The rear of a toy tipper bed needs a gate that a child swings up and back, and that stays where it is put. Shut, it must hold sand, which turns it open with about 100 N·mm when the bed is tipped.

Origin: the bed's tail at the lower edge of its sides; x forward, z up. The bed is 144 mm wide outside, with upright rear edges at x 0, its floor at z 7 and side tops at z 85. Above z 72 the rear edges lean forward, to x 1.2 at the top, to clear the swinging gate. Each side has a 9.3 mm pivot bore at x 78, z 73, through a wall between y 67.7 and 71.8. Ahead of the pivot, at a radius of 14.4 mm, a groove 5.8 mm wide ends the swing at 62 degrees. Three conical seats, about 4 mm wide with 40 degree flanks, match a point at x 59, z 65 on the shut gate when it stands at 0, 42.5 and 62 degrees; the last is cut by the side's top edge.

Stay within y ±90 and 25 mm behind the tail. No loose parts. 60,000 a year.

With pivots 78 mm ahead of the tail, the gate needs two arms outside the bed. Panel and arms are one ABS moulding, so the arms can spring over the sides and the catches can be moulded on.

Each pivot is a 9 mm peg, slit into prongs 1.15 mm thick and 8.5 mm long. Their barbs bend 0.55 mm through the bore, a strain of 1.5 × 1.15 × 0.55 / 8.5² = 1.3 %. Notches in the arm give the prongs that length.

A leaf in each arm, 1.6 mm thick, carries a cone 2.1 mm high that drops into the seats. Its flank rises at 40 degrees. ABS on ABS can reach friction 0.6, where a 60 degree flank would lock. I estimate a hold of 120 N·mm, close to the 100 asked, so it needs a test. Even if it holds, this pair alone would spill sand. Its leaves are unbent when the gate is shut, with the cones 1.2 mm deep in their seats, 20.6 mm from the pivot. The 100 N·mm would lift them 1.2 × 100 / 120 = 1.0 mm, which takes 1.2 mm along the side, or 3.3 degrees, and opens a gap of about 4 mm at the floor. So each arm has a second such leaf and cone at x 18, z 65, which is 60.5 mm from the pivot. The bed's side is sunk 2.4 mm there. I ask its designer to fill it flush from x 15 to 21 above z 65, and to cut a seat like the others, centred at x 18, z 64.1. That is 0.15 mm low to take up the seat's play, 0.25 mm for the pegs' play in their bores and the panel's 0.05 mm gap to the rear edges, and 0.5 mm more, so that the leaf is bent when the gate is shut. By the same estimate these hold 120 × 60.5 / 20.6 × 0.5 × tan 40° / 1.2 = 123 N·mm before any gap opens. This needs a test too, as ABS that is kept bent slackens. They let go at 120 × 60.5 / 20.6 = 352 N·mm, about 3 N at the gate's lower edge. Beyond about 21 degrees they are clear of the sides, and the first pair alone holds the gate. A 5 mm peg runs in the groove as the stop.

The panel's face lies against the bed's rear edges, and sunk fields stiffen it. The arm is 2.7 mm thick behind the first leaf, against twisting. That leaves the second leaf 2 mm of room to bend, and its cone needs 1.4 mm to pass the side's top edge.

The model, in CadQuery:

```python
"""Tailgate."""

import math

import cadquery as cq

WALL = 1.8
DRAFT = 0.6
BED_Y = 72
GATE_RAKE = 5
GATE_X = -7.8
GATE_Y = 79.5
GATE_UNDER, GATE_H = -2.5, 81
GATE_PANELS = [(27, 61, 11, 75), (-17, 17, 11, 29), (-17, 17, 62, 75)]
ARM_Y, ARM_UNDER, ARM_BOX = BED_Y + 0.5, 62.5, 68
PIVOT, PIVOT_D, PIVOT_HOLE = (78, 73), 9, 9.3
PIVOT_Y, PIVOT_BARB, PIVOT_BARB_W, PIVOT_HEAD = 67.45, 0.55, 3.2, 1.3  # barbs behind the wall of the bed
PRONG_T, PRONG_SLIT, PRONG_ROOT = 1.15, 1.1, 76  # their prongs root deep in the arm, in two notches
STOP_R = 14.4
STOP_D = 5
NUB, NUB_D, NUB_H, NUB_TAPER = (59, 65), 6, 2.1, 50  # a cone on a leaf in each arm
SHUT_NUB_X = 18  # a second leaf and cone, far from the pivot; the bed's seat for it lies low, to keep the leaf bent when shut
LEAF_W, LEAF_T, ARM_T = 14, 1.6, 2.7  # the arm is thicker behind the first leaf, against twisting


def side(y):
    """The upright plane at y, drawn in x and z. It faces -y."""
    return cq.Plane((0, y, 0), (1, 0, 0), (0, -1, 0))


def across(x, way=1):
    """The upright plane at x that faces way along x, drawn in y (times way) and z."""
    return cq.Plane((x, 0, 0), (0, way, 0), (way, 0, 0))


def rect(a0, a1, b0, b1):
    return [(a0, b0), (a1, b0), (a1, b1), (a0, b1)]


def both_sides(half):
    return half + [(-a, b) for a, b in reversed(half)]


def spread(depth):
    """How far a drafted face leans out over depth."""
    return depth * math.tan(math.radians(DRAFT))


def prism(plane, outline, depth, taper=0, start=0):
    """Sketches a polygon on plane, or start above it, and extrudes it."""
    body = cq.Workplane("XY", origin=(0, 0, start)).polyline(outline).close().extrude(depth, taper=taper)
    return cq.Workplane(obj=body.val().moved(cq.Location(plane)))


def sunk(plane, outline, depth, taper=0, start=0):
    """The same, backward from the plane."""
    back = cq.Plane(plane.origin, plane.xDir, plane.zDir * -1)
    return prism(back, [(a, -b) for a, b in reversed(outline)], depth, taper, start)


def peg(plane, at, d, depth, taper=0, start=0):
    """A round peg on plane, or start above it."""
    if taper:
        body = cq.Solid.makeCone(d / 2, d / 2 - depth * math.tan(math.radians(taper)), depth)
    else:
        body = cq.Solid.makeCylinder(d / 2, depth)
    return cq.Workplane(obj=body.moved(cq.Location(plane) * cq.Location((at[0], at[1], start))))


def blade(outline, y, thick, root):
    """A plate in x and z, centred on y. It is thick at the height root and thins downward by the draft."""
    half, thin = thick / 2, thick / 2 - spread(30)
    section = [(y - thin, root - 30), (y + thin, root - 30), (y + half, root), (y - half, root)]
    return prism(side(y + thick), outline, 2 * thick).intersect(prism(across(0), section, 120))


ARM_FACE = cq.Plane((0, -ARM_Y - 0.2, 0), (-1, 0, 0), (0, 1, 0))  # the inside of the tailgate's near arm
GATE_BASE = cq.Plane(cq.Location((GATE_X, 0, GATE_UNDER), (0, 1, 0), -GATE_RAKE))
GATE_BACK = cq.Plane(cq.Location((GATE_X, 0, GATE_UNDER), (0, 1, 0), DRAFT - GATE_RAKE) * cq.Location(across(0, -1)))
GATE_FACE = -0.05
GATE_FRONT = cq.Plane(GATE_BASE.origin + GATE_BASE.xDir * 16, cq.Vector(0, 1, 0), GATE_BASE.xDir)
TRAY_Y, TRAY_Z = 68.7, (1.8, 80.7)
CHEEK_EDGE = [(-2.5, -9), (-2.5, 6), (2.5, 6), (12, 47), (31, ARM_UNDER)]
ARM_WALL = [(ARM_BOX, GATE_H - 1), (ARM_BOX + 2, ARM_UNDER - 1), (96, ARM_UNDER - 1), (94.5, GATE_H - 1)]
LEAF = [(NUB[0] - LEAF_W / 2 - 1.4, GATE_H), (NUB[0] - 3.6, NUB[1] - 4), (NUB[0] + 4, NUB[1] - 4), (NUB[0] + LEAF_W / 2 - 1.4, GATE_H)]
PIVOT_PLANE = cq.Plane(cq.Vector(PIVOT[0], 0, PIVOT[1]), GATE_BASE.xDir, GATE_BASE.zDir)


def gate_hood(inset):
    """The chamfered box that the gate is cut from, or with inset the room in it."""
    i, j = inset, 0.4 * inset
    half = [(i, j - 71), (6 + j, i - GATE_Y), (110.5 - i, i - GATE_Y)]
    hood = prism(GATE_BASE, half + [(x, -y) for x, y in reversed(half)], 100, DRAFT)
    hood = hood.intersect(
        prism(across(-30), both_sides([(GATE_Y + 1, -9), (GATE_Y + 1, GATE_H - 8 - 1.5 * i), (GATE_Y - 5 - j, GATE_H - i)]), 140)
    )
    slope = cq.Plane((-14.5 + 1.4 * i, 0, 74), (0, 1, 0), (-1, 0, 0.7))
    return hood.cut(cq.Workplane(slope).rect(200, 200).extrude(50))


x, z = PIVOT

# the hollow in the gate's inner face narrows at the top, to draw between the pivots
wide, narrow = TRAY_Y, PIVOT_Y - PIVOT_HEAD - 0.3
tray = (
    prism(across(-20), both_sides([(TRAY_Y + 1.6, GATE_UNDER - 1), (TRAY_Y + 2.4, GATE_H - 1)]), 20 + GATE_FACE)
    .intersect(gate_hood(1))
    .cut(sunk(GATE_FRONT, both_sides([(wide, TRAY_Z[0]), (wide, 58), (2 * narrow - wide, 64)]), 20, DRAFT))
    .cut(sunk(GATE_FRONT, rect(-narrow, narrow, 40, TRAY_Z[1]), 20, DRAFT))
)

gate = gate_hood(0).cut(gate_hood(WALL)).union(blade(ARM_WALL, -ARM_Y - 0.7, 2.4, GATE_H - 1))

# thickens the arm, and fills it behind the pivot
block_w = GATE_Y - ARM_Y - 0.5
pivot_block = (
    cq.Workplane(PIVOT_PLANE)
    .workplane(offset=-12)
    .center(0, -(GATE_Y + ARM_Y + 0.5) / 2)
    .rect(14, block_w)
    .workplane(offset=21)
    .rect(14 + 2 * spread(21), block_w + 2 * spread(21))
    .loft(ruled=True)
)
block = (
    prism(side(-ARM_Y - 1.5), [(4, GATE_H), (12, 52), (NUB[0] - 7, 52), (NUB[0] - 9, GATE_H)], 6)
    .cut(gate_hood(ARM_T))
    .union(pivot_block)
    .intersect(gate_hood(1))
)
gate = gate.union(block)

# side view of cheek and arm
(x0, z0), (x1, z1) = CHEEK_EDGE[-2:]
chord = math.hypot(x1 - x0, z1 - z0)
bulge = 20 - math.sqrt(20**2 - (chord / 2) ** 2)
arc_mid = ((x0 + x1) / 2 - bulge * (z1 - z0) / chord, (z0 + z1) / 2 + bulge * (x1 - x0) / chord)
cheek = (
    cq.Workplane(side(GATE_Y + 1))
    .moveTo(x0, z0)
    .threePointArc(arc_mid, (x1, z1))
    .polyline([(110, ARM_UNDER), (110, 90), (-30, 90), (-30, -9), *CHEEK_EDGE[:-2]], includeCurrent=True)
    .close()
    .extrude(2 * GATE_Y + 2)
)
gate = gate.intersect(cheek)
gate = gate.cut(
    prism(across(GATE_FACE), both_sides([(ARM_Y + 0.15, -5), (ARM_Y + 0.15, ARM_UNDER - 3), (ARM_Y, z), (ARM_Y + 0.15, GATE_H + 3)]), 110)
)
gate = gate.union(tray)

for y0, y1, z0, z1 in GATE_PANELS:
    gate = gate.union(sunk(GATE_BACK, rect(y0 - WALL, y1 + WALL, z0 - WALL, z1 + WALL), 4.5 + WALL, 8, start=1))
    gate = gate.cut(sunk(GATE_BACK, rect(y0, y1, z0, z1), 5.5, 8))

slit = PIVOT_D / 2 - PRONG_T - PRONG_SLIT / 2
root = cq.Plane((0, -PRONG_ROOT, 0), (-1, 0, 0), (0, 1, 0))
notch = PIVOT_D / 2 + PRONG_SLIT - slit
grow = 2 * spread(13)
for way in (-1, 1):  # notches round the prongs
    gate = gate.cut(
        cq.Workplane(PIVOT_PLANE)
        .workplane(offset=-13)
        .center(way * (slit + notch / 2), 5 - PRONG_ROOT)
        .rect(notch + grow, 10 + grow)
        .workplane(offset=13)
        .rect(notch, 10)
        .workplane(offset=13)
        .rect(notch + grow, 10 + grow)
        .loft(ruled=True)
    )
gate = gate.union(peg(root, (-x, z), PIVOT_D, PRONG_ROOT + 0.2 - PIVOT_Y, start=-0.2))
gate = gate.union(peg(root, (-x, z), PIVOT_D + 1.3, 1.2, 45, start=-0.2))

head = PRONG_ROOT - PIVOT_Y
barbs = peg(root, (-x, z), PIVOT_HOLE + 2 * PIVOT_BARB, PIVOT_HEAD, 35, start=head).intersect(
    prism(root, rect(-x - 6, -x + 6, z - PIVOT_BARB_W / 2, z + PIVOT_BARB_W / 2), PIVOT_HEAD, start=head)
)
gate = gate.union(barbs)

for way in (-1, 1):
    gate = gate.cut(
        cq.Workplane(PIVOT_PLANE)
        .workplane(offset=-13)
        .center(way * slit, 5.7 - PRONG_ROOT)
        .slot2D(12 + grow, PRONG_SLIT + grow, 90)
        .workplane(offset=13)
        .slot2D(12, PRONG_SLIT, 90)
        .workplane(offset=13)
        .slot2D(12 + grow, PRONG_SLIT + grow, 90)
        .loft(ruled=True)
    )
gate = gate.union(peg(ARM_FACE, (-x - STOP_R, z), STOP_D, 3))

section = [(0.15, GATE_H - 1), (0, NUB[1]), (0.05, NUB[1] - 3.2), (LEAF_T - 0.1, NUB[1] - 3.2), (LEAF_T + 0.15, GATE_H - 1)]
leaf = prism(across(NUB[0] - LEAF_W), [(-ARM_Y - a, b) for a, b in section], 2 * LEAF_W).intersect(
    prism(side(-ARM_Y + 1), LEAF, 4)
)
for nub_x in (NUB[0], SHUT_NUB_X):
    gate = gate.union(leaf.translate((nub_x - NUB[0], 0, 0)))
    gate = gate.union(peg(ARM_FACE, (-nub_x, NUB[1]), NUB_D, NUB_H, NUB_TAPER))

gate = gate.intersect(cq.Workplane("XZ").rect(400, 400).extrude(200))
gate = gate.union(gate.mirror("XZ"))

gate = gate.union(prism(GATE_BACK, rect(-15, 15, 31, 60), 0.8))  # grain chute and its lever
gate = gate.union(prism(GATE_BACK, [(20, 8), (23, 8), (23, 61.5), (15.5, 61.5), (15.5, 58.5), (20, 58.5)], 1.8))

result = gate
```
